This part closes the underside of a robotic mower's nose and carries the sliding plate of its bumper from below. Positions are from the ground at mid-wheelbase on the centre line; forward is −y.

- Four plastic posts come down to z 85.5 at x ±34, y −382 and −350, each with a pilot for a 4.2 mm screw.
- Two cast guide horns, inner faces at x ±96, have lugs with M4 holes at x ±102, y −382, underside at z 109. Close the gap up to them.
- The bumper's plate slides fore and aft with its underside at z 122. It is solid between x 41 and 53 on each side. It spans x ±74 and runs from y −428 back to y −341, where the tub keeps its rear end down.
- A blow on the bumper presses the plate down with about 110 N a side if it is held up near y −362, and with less if it is held further forward.
- Room: the belly frame begins at y −331, but outside x ±82 its webs reach forward to y −346, up to z 102. Above z 87 the tub's wall stands at y −333. Bumper screws come back to y −413. The part goes in from below. Stay 60 mm off the ground.
- Wet grass, stones, hosing. 5,000 a year.

The job is a tray that survives stones and holds up a sliding plate. I mould it in glass-filled PP, which is tough and takes up little water, with 2.5 mm walls. It is open at the top and its sides flare upward, so it leaves the mould without slides.

Two upright ribs at x ±45 end at z 121.8, 0.2 mm under the plate, and meet it on its solid strip. They stand 11 mm from the line of the post screws, so the 110 N hardly bends the floor. The front wall's rim ends at the same height and lies under the plate at y −409. A blow tips the plate about its rear end at y −341, so it lands on this rim first, with 110 × 21 / 68 = 34 N a side, and the ribs stand in reserve.

Four wells rise to the posts at z 85.5 and sink the screw heads into the underside. A 3.5 mm shelf on each side runs out under the horn's lug, closes the gap back to y −348 and takes the M4 screw. The last 14 mm behind it stay open, since a shelf there couldn't pass the frame's webs from below.

Under the floor, four hollow ribs reach down to z 67. They corrugate the floor lengthways and meet a stone first. They are open to the tray, and with closed bottoms they would each keep water 11 mm deep after hosing, so each has a slot of 2.5 × 8 mm through its bottom, almost as wide as the hollow. A little water may cling in so narrow a slot, which does PP no harm. Three slots are cut in the front.

The part in build123d (millimetres):

```python
"""Chin."""

import math
from build123d import *

def pairs(points):
    return [(side * x, y) for x, y in points for side in (1, -1)]


def oblong(x0, x1, y0, y1, r=0):
    return [(x1, y0, r), (x1, y1, r), (x0, y1, r), (x0, y0, r)]


SKIN = 2.5  # wall
DRAFT = math.tan(math.radians(1))
RIB_DRAFT = math.tan(math.radians(0.6))
CLEAR_D = 4.6
BELLY_Z = 78
CHIN_SCREWS = pairs([(34, -382), (34, -350)])
SEAT_Z, POST_Z = 82.5, 85.5  # under the heads of the post screws; ends of the hanging posts
CHIN_LOW, CHIN_HIGH, CHIN_Z, CHIN_TOP_Z = oblong(-80, 80, -397, -334.5, 3), oblong(-81.5, 81.5, -409, -333.8, 3), 109, 121.8
CHIN_RIBS, CHIN_RIB_Z, CHIN_SLOTS = (-63, -21, 21, 63), 67, (-11.5, 0, 11.5)
CHIN_SHELF = [(79, -404, 0), (108, -391, 6), (108.5, -376, 0), (95.6, -376, 0), (95.6, -348, 2), (79, -348, 0)]  # closes the gap between chin and horn
HORN_SCREWS = pairs([(102, -382)])
CHIN_EAR_Z = 105.5
RAIL_X = 45


def strip(p, q, width, r=0):
    """An oblong along the line from p to q, which reaches r past both."""
    way = (Vector(q) - Vector(p)).normalized()
    side, a, b = Vector(way.Y, -way.X) * (width / 2), Vector(p) - way * r, Vector(q) + way * r
    return [(c.X, c.Y, r * 0.96) for c in (a + side, b + side, b - side, a - side)]


def corners(outline, z, grow):
    """Start, middle, end, centre and turn of each corner of an outline that has grown outward; z is one height, or one for each corner."""
    out, points, heights = [], [Vector(x, y) for x, y, _ in outline], z if isinstance(z, list) else [z] * len(outline)
    for k, p in enumerate(points):
        a, b = (p - points[k - 1]).normalized(), (points[(k + 1) % len(points)] - p).normalized()
        na, nb, turn = Vector(a.Y, -a.X), Vector(b.Y, -b.X), math.atan2(a.cross(b).Z, a.dot(b))
        p, side = p + (na + nb) * (grow / (1 + na.dot(nb))) + Vector(0, 0, heights[k]), math.copysign(1, turn)
        r = max(outline[k][2] + side * grow, 0.4) if outline[k][2] else 0
        start, end = p - a * (r * math.tan(abs(turn) / 2)), p + b * (r * math.tan(abs(turn) / 2))
        centre = start - na * (side * r)
        out.append((start, centre + (p - centre).normalized() * r if r else None, end, centre, turn))
    return out


def flat(outline, z=0, grow=0):
    ring, edges = corners(outline, z, grow), []
    for (start, middle, end, *_), after in zip(ring, ring[1:] + ring[:1]):
        edges += [Edge.make_three_point_arc(start, middle, end)] if middle is not None else []
        edges.append(Edge.make_line(end, after[0]))
    return Face(Wire(edges))


def panel(a, b, c, d):
    """The face between the lines a-b and d-c."""
    if abs((b - a).cross(d - a).normalized().dot(c - a)) < 1e-7:
        return Face(Wire.make_polygon([a, b, c, d]))
    return Face.make_surface_from_curves(Edge.make_line(a, b), Edge.make_line(d, c))


def tiers(*levels):
    """A ruled loft through levels (outline, z, grow)."""
    rings, faces = [corners(*level) for level in levels], [flat(*levels[0]), flat(*levels[-1])]
    for low, high in zip(rings, rings[1:]):
        for k, (a, b) in enumerate(zip(low, high)):
            faces.append(panel(low[k - 1][2], a[0], b[0], high[k - 1][2]))
            if a[1] is not None and math.hypot(a[3].X - b[3].X, a[3].Y - b[3].Y) < 1e-7:
                faces.append(Face.revolve(Edge.make_line(a[0], b[0]), abs(math.degrees(a[4])), Axis(a[3], (0, 0, a[4]))))
            elif a[1] is not None:
                faces.append(Face.make_surface_from_curves(Edge.make_three_point_arc(*a[:3]), Edge.make_three_point_arc(*b[:3])))
    return Solid(Shell(faces))


def block(outline, root, tip, grow=0, draft=DRAFT):
    """An outline extruded from root to tip, narrowing by the draft."""
    return tiers((outline, root, grow), (outline, tip, grow - abs(tip - root) * draft))


def rod(p, q, d, d_end=None):
    at, length = Plane(p, z_dir=Vector(q) - Vector(p)), (Vector(q) - Vector(p)).length
    return Solid.make_cone(d / 2, d_end / 2, length, at) if d_end else Solid.make_cylinder(d / 2, length, at)


def pegs(points, root, tip, d, draft=RIB_DRAFT):
    """Bosses or holes along z, d across at the tip."""
    return [rod((x, y, root), (x, y, tip), d + 2 * abs(tip - root) * draft, d if draft else None) for x, y in points]


def bores(points, z0, z1, d):
    return pegs(points, z0, z1, d, 0)


def rib(p, q, root, tip, thick):
    return block(strip(p, q, thick), root, tip, draft=RIB_DRAFT)


def twice(*solids):
    return [*solids, *[solid.mirror(Plane.YZ) for solid in solids]]


def chin_form(inset, top):
    return tiers((CHIN_LOW, BELLY_Z + inset, -inset), (CHIN_HIGH, CHIN_Z, -inset), (CHIN_HIGH, top, (0.15 if inset else -0.15) - inset))


def chin_ribs(inset):
    return [tiers((oblong(x - 3.5, x + 3.5, -381, -345, 0), CHIN_RIB_Z + inset, -inset), (oblong(x - 4.3, x + 4.3, -390, -339, 0), BELLY_Z + inset + 1.5, -inset)) for x in CHIN_RIBS]


def chin_slots():
    return [tiers((oblong(x - 2, x + 2, -420, -394), BELLY_Z - 1, 0.3), (oblong(x - 2, x + 2, -420, -394), 99, 0)) for x in CHIN_SLOTS]


def chin_drains():
    """A slot through the bottom of each hollow rib, almost as wide as the hollow."""
    return [rib((x, -367), (x, -359), CHIN_RIB_Z + 3, CHIN_RIB_Z - 1, 2.55) for x in CHIN_RIBS]


with BuildPart() as chin:
    add([chin_form(0, CHIN_TOP_Z), *chin_ribs(0), *twice(block(CHIN_SHELF, CHIN_Z, CHIN_EAR_Z))])
    add([chin_form(SKIN, CHIN_TOP_Z + 1), *chin_ribs(2.2)], mode=Mode.SUBTRACT)
    add([*pegs(CHIN_SCREWS, BELLY_Z + 1, POST_Z, 13.4), *twice(rib((RAIL_X, -362), (RAIL_X, -335.5), BELLY_Z + 1, CHIN_TOP_Z, 2.5))])  # rails under the bumper's plate, level with the front wall's rim
    add([*pegs(CHIN_SCREWS, BELLY_Z - 1, SEAT_Z, 9), *bores(CHIN_SCREWS, BELLY_Z, POST_Z + 1, CLEAR_D), *pegs(HORN_SCREWS, CHIN_Z + 1, CHIN_EAR_Z - 1, CLEAR_D), *chin_slots(), *chin_drains()], mode=Mode.SUBTRACT)

result = chin.part
```
